- Stiffens the sloping part of a fender that shields hoses on a robot's arm.
- The fender is a strip of steel, 6 mm thick and 70 mm wide. Its foot lies along the arm; from the bend the strip rises at 31° for 325 mm and ends free.
- The rib belongs under the slope, on the strip's middle line.
- The arm's surface lies 10 mm below the underside of the foot, and nothing may rub on it.
- Take a knock of 0.25 kN across the free end. The slope should hardly sag.
- Outdoors, with rubble and wet dust.
- 100 a year.

Bare, the strip would sag 250 × 325³ / (3 × 210,000 × 1,260) = 11 mm under the knock. It needs depth more than thickness, and a rib on edge gives that for little weight.

The rib is laser-cut from 6 mm S235, like the strip, and welded along its middle. The room under the slope is a wedge, and the rib's shape follows it: 25 mm deep at 45 mm from the bend, 48 mm deep at 300 mm. At its shallow end it already makes the section 28 times stiffer than the strip alone. Its lower corner there stays just above the plane of the foot, so it clears the arm by more than 10 mm.

It starts 10 mm from the bend, to keep the weld out of the bent corner. That short piece of strip remains the weak point: at the bend it sees 81 Nm / 420 mm³ = 193 MPa. A heavier blow bends the fender there, and the fender is then replaced.

CAD program (build123d, mm):

```python
"""Fender rib, in place under the slope: the bend lies at x = 790, the underside of the foot at z = 0, and the slope rises toward -x."""

import math
from collections import namedtuple
from build123d import *

FENDER_U = 790
FENDER_RISE = (149, 325)
FENDER_RIB = 48
FENDER_T = 6
Eye = namedtuple("Eye", "x y r")
SIDE = Plane.XZ


def sin(angle):
    return math.sin(math.radians(angle))


def cos(angle):
    return math.cos(math.radians(angle))


def swung(origin, angle, u, v=0):
    """The point u along and v across a link that leaves origin at angle."""
    return origin[0] + u * cos(angle) - v * sin(angle), origin[1] + u * sin(angle) + v * cos(angle)


def heading(a, b):
    return math.degrees(math.atan2(b[1] - a[1], b[0] - a[0]))


def outline(*stations):
    """A face through corners (x, y), rounded corners (x, y, r) and, counter-clockwise, round ends Eye(x, y, r)."""
    wheels = [s if isinstance(s, Eye) else Eye(s[0], s[1], 0) for s in stations]
    runs = []
    for a, b in zip(wheels, wheels[1:] + wheels[:1]):
        out = heading(a, b) - math.degrees(math.acos((a.r - b.r) / math.dist(a[:2], b[:2])))
        runs.append((swung(a, out, a.r), swung(b, out, b.r), out))
    edges = []
    for wheel, before, after in zip(wheels, runs[-1:] + runs, runs):
        if wheel.r:
            edges.append(Edge.make_three_point_arc(before[1], swung(wheel, before[2] + (after[2] - before[2]) % 360 / 2, wheel.r), after[0]))
        edges.append(Edge.make_line(after[0], after[1]))
    face = Face(Wire(edges))
    for s in stations:
        if len(s) == 3 and s[2] and not isinstance(s, Eye):
            face = face.fillet_2d(s[2], [min(face.vertices(), key=lambda v: math.dist((v.X, v.Y), s[:2]))])
    return face if face.normal_at().Z > 0 else -face


angle, length = FENDER_RISE
with BuildPart() as rib:
    with BuildSketch(SIDE):
        add(outline(*[swung((FENDER_U, 0), angle, u, v) for u, v in ((10, 0), (length, 0), (length - 25, FENDER_RIB), (45, 25))]))
    extrude(amount=FENDER_T / 2, both=True)

result = rib.part
```
